Each slot of a small motor's stator needs a closure that keeps the wires out of the air gap and insulates them from the tooth tips.

The stator has 12 teeth at 30 degrees. Slots open to the bore through a 2.5 mm gap. A slot liner is already in place. Under each tooth tip it forms a flat lip, square to that tooth's centre line and 22.8 mm from the motor's axis. Its side walls stand 2.8 mm from the tooth's centre line. The coils start 23.35 mm from the axis, measured along the tooth.

The iron is 33 mm long, with a 1.5 mm plastic insulator at each end that the coils also pass. The closure goes in endwise after winding, and the stator is then varnished. It must stand class F temperature, 155 °C. Volume is 24,000 a year.

Only 0.55 mm lies between the liner's lips and the coils, so the closure is a strip of 0.5 mm polyester laminate of class F. It insulates, and no metal lies in the tooth-tip field.

The two lips are square to teeth 30 degrees apart. A flat strip would touch only their edges and bulge into the winding's room, so the strip is folded by 30 degrees into a shallow roof, its ridge toward the coils. Each half lies flat on one lip and bridges the 2.5 mm opening. The fold is rounded to 1 mm inside and 1.5 mm outside, which spares the laminate.

The edges stop 0.25 mm short of the liner's walls, so the wedge slides in endwise without catching. Its length is 36 mm: the iron plus both insulators, so the wires are covered along the whole slot. Laser cutting and a hot fold need no die, and the varnish fixes the wedge.

CAD program (build123d, mm):

```python
"""Small slot wedge."""

import math
from collections import namedtuple
from types import SimpleNamespace
from build123d import *

Bearing = namedtuple("Bearing", "code bore outer width land edge grams")
B6204 = Bearing("6204-2RS C3", 20, 47, 14, 28.6, 1, 106)
B6202 = Bearing("6202-2RS C3", 15, 35, 11, 21.4, 0.6, 45)
Gland = namedtuple("Gland", "thread length flats high bore")
GLAND_16 = Gland(16, 8, 19, 24, 10)
GLAND_20 = Gland(20, 8, 25, 27, 13)
FLANGE = 90
FLANGE_CORNER_D = 120
SLOTS = 12
INSULATOR_T = 1.5
LINER_T = 0.25
WEDGE_T = 0.5
FOIL_PLAY = 0.05
LINING = LINER_T + FOIL_PLAY
SMALL = SimpleNamespace(
    name="Small", z=135, frame=86, length=89, corner=4, notch=28, notch_inner=7, notch_outer=1.5,
    adapter=FLANGE, adapter_corner_d=FLANGE_CORNER_D, flange=11, front=24, rear=28,
    pilot=73, pilot_h=2, holes=69.6 * math.sqrt(2), screw=5, screw_l=25, shaft=14, shaft_out=32,  # the face of frame 86 (NEMA 34)
    spigot=80, spigot_l=1.8, room=77, bearing=B6202,
    tie=4, tie_l=70, tie_r=43.5, tie_angle=31, tie_sunk=5, tie_counterbore=7.5,
    stack_z=26, stack=33, bore=42, tooth=5, tip=22.5, yoke=36, insulator=76.2, wall_h=5.5,
    core=35, core_bore=20, gland=GLAND_16, gland_r=30.5, lead=2.6,
    magnet_arc=32,  # for low cogging: 3.5% of the rated torque
    turns=17, strands=2, wire=0.9, link=1.8,  # 37.5 V of back EMF at rated speed
    volts=48, watts=450, rpm=3000)
LARGE = SimpleNamespace(
    name="Large", z=150, frame=110, length=148, corner=4, notch=36, notch_inner=9, notch_outer=3.5,
    adapter=110, adapter_corner_d=150, flange=12, front=17, rear=19,
    pilot=95, pilot_h=3, holes=130, screw=6, screw_l=30, shaft=19, shaft_out=45,  # the face of frame 110
    spigot=102, spigot_l=3.5, room=98, bearing=B6204,
    tie=5, tie_l=135, tie_r=56, tie_angle=32, tie_sunk=6, tie_counterbore=9,
    stack_z=36, stack=65, bore=56, tooth=7, tip=30, yoke=44, insulator=95, wall_h=7,
    core=48, core_bore=24, gland=GLAND_20, gland_r=34, lead=4.8,
    magnet_arc=31,  # for low cogging: 3.5% of the rated torque
    turns=6, strands=6, wire=1, link=2.8,  # 18.3 V of back EMF at rated speed
    volts=24, watts=750, rpm=1500)
Round = namedtuple("Round", "size")


def polar(r, angle):
    return r * math.cos(math.radians(angle)), r * math.sin(math.radians(angle))


def swung(points, angle):
    c, s = polar(1, angle)
    return [(p[0] * c - p[1] * s, p[0] * s + p[1] * c, *p[2:]) for p in points]


def trace(points, closed=True):
    """The path through corners (a, b) or (a, b, Round or Bevel), as (point, radius): an arc leads to the point if the radius isn't 0, to the left if it is positive."""
    path = []
    for k, corner in enumerate(points):
        here = Vector(*corner[:2])
        if len(corner) == 2 or not closed and k in (0, len(points) - 1):
            path.append(((here.X, here.Y), 0))
            continue
        back, ahead = ((Vector(*p[:2]) - here).normalized() for p in (points[k - 1], points[(k + 1) % len(points)]))
        size, arc = corner[2].size, isinstance(corner[2], Round)
        reach = size / math.tan(math.radians(back.get_angle(ahead)) / 2) if arc else size
        start, end = here + back * reach, here + ahead * reach
        path += [((start.X, start.Y), 0), ((end.X, end.Y), math.copysign(size, ahead.cross(back).Z) if arc else 0)]
    return path


def arc_centre(a, b, radius):
    """The centre of the short arc from a to b, which turns left if the radius is positive."""
    chord = math.dist(a, b)
    off = math.copysign(math.sqrt(max(radius**2 - chord**2 / 4, 0)), radius) / chord
    return (a[0] + b[0]) / 2 - off * (b[1] - a[1]), (a[1] + b[1]) / 2 + off * (b[0] - a[0])


def arc(a, b, radius):
    centre = Vector(arc_centre(a, b, radius))
    return Edge.make_three_point_arc(a, centre + ((Vector(a) + Vector(b)) / 2 - centre).normalized() * abs(radius), b)


def outline(points, plane=Plane.XY):
    """The sketch inside those corners."""
    path = trace(points)
    edges = [arc(a, b, r) if r else Edge.make_line(a, b) for (a, _), (b, r) in zip(path[-1:] + path, path) if math.dist(a, b) > 1e-6]
    face = Face(Wire(edges))
    return plane.location * (face if face.normal_at().Z > 0 else -face)


HALF_SLOT = 180 / SLOTS


def both_sides(side):
    """A slot's side and its mirror image, about the slot's middle on x."""
    half = swung(side, -HALF_SLOT)
    return half + [(p[0], -p[1], *p[2:]) for p in reversed(half[:-1])]


def wedge_side(m, depth):
    """A wedge's section, so deep under the face that the coils lie on: a roof from one lip of the liner to the other."""
    reach = m.tip + LINING + WEDGE_T - depth
    return both_sides([(reach, m.tooth / 2 + LINING + LINER_T), (reach, reach * math.tan(math.radians(HALF_SLOT)), Round(3 * WEDGE_T - depth))])


def foil_length(m):
    """Liners and wedges run through the stack and both insulators."""
    return m.stack + 2 * INSULATOR_T


LeadPlug = namedtuple("LeadPlug", "ways pitch high long rim")
SIGNAL_PLUG, SMALL.plug, LARGE.plug = LeadPlug(5, 2.5, 6, 14, 1.5), LeadPlug(3, 8, 8, 25, 0), LeadPlug(3, 16, 16, 48, 0)
m = SMALL
side = wedge_side
thickness = WEDGE_T

with BuildPart() as foil:
    extrude(outline(side(m, 0) + side(m, thickness)[::-1]), foil_length(m), (0, 0, 1))

result = foil.part
```
